Design the base that joins a gas burner's hub to the plate it stands on, and that closes the hub's open underside. The hub is 55 mm in diameter with a 36 mm chamber, centred on the part's upper face. A 21.3 mm stainless gas inlet pipe passes up through the middle and must be joined gas-tight, as must the hub. The plate below has four 6.6 mm holes at 42 mm radius, midway between the burner's four arms, and a 38 mm centre hole. The burner weighs under 2 kg, and its hub reaches 450 °C outdoors in rain. The product is made 300 times a year.

Both joints must be gas-tight at 450 °C, which rules out gaskets and sealant, so I weld them. That calls for the same metal as the pipe: stainless 304, here 2 mm sheet.

The disc is 110 mm across. The hub covers the middle 55 mm, and the bolts at 42 mm radius stand clear of its weld: an M6 head leaves nearly 9 mm to the hub's wall. Outside the bolt holes about 10 mm of metal remains.

The centre hole is 21.7 mm, 0.4 mm over the pipe, so the pipe slides in and the weld has little gap to bridge. The disc itself forms the floor of the gas chamber, which saves a separate cover.

The outline and all five holes are laser cut in one go. The disc is then tumbled to take off the burrs.

The part in OpenSCAD (millimetres):

```openscad
// Hub flange. Also the floor of the hub's chamber.

$fn = 192;

SHEET = 2;
FLANGE_D = 110;
FLANGE_HOLE = 21.7;
BOLTS = 4;
BOLT_R = 42;
BOLT_HOLE = 6.6;
ARMS = 4;

linear_extrude(SHEET)
    difference() {
        circle(d = FLANGE_D);
        circle(d = FLANGE_HOLE);
        for (i = [0 : BOLTS - 1])
            rotate(180 / ARMS + i * 360 / BOLTS)
                translate([BOLT_R, 0])
                    circle(d = BOLT_HOLE);
    }
```
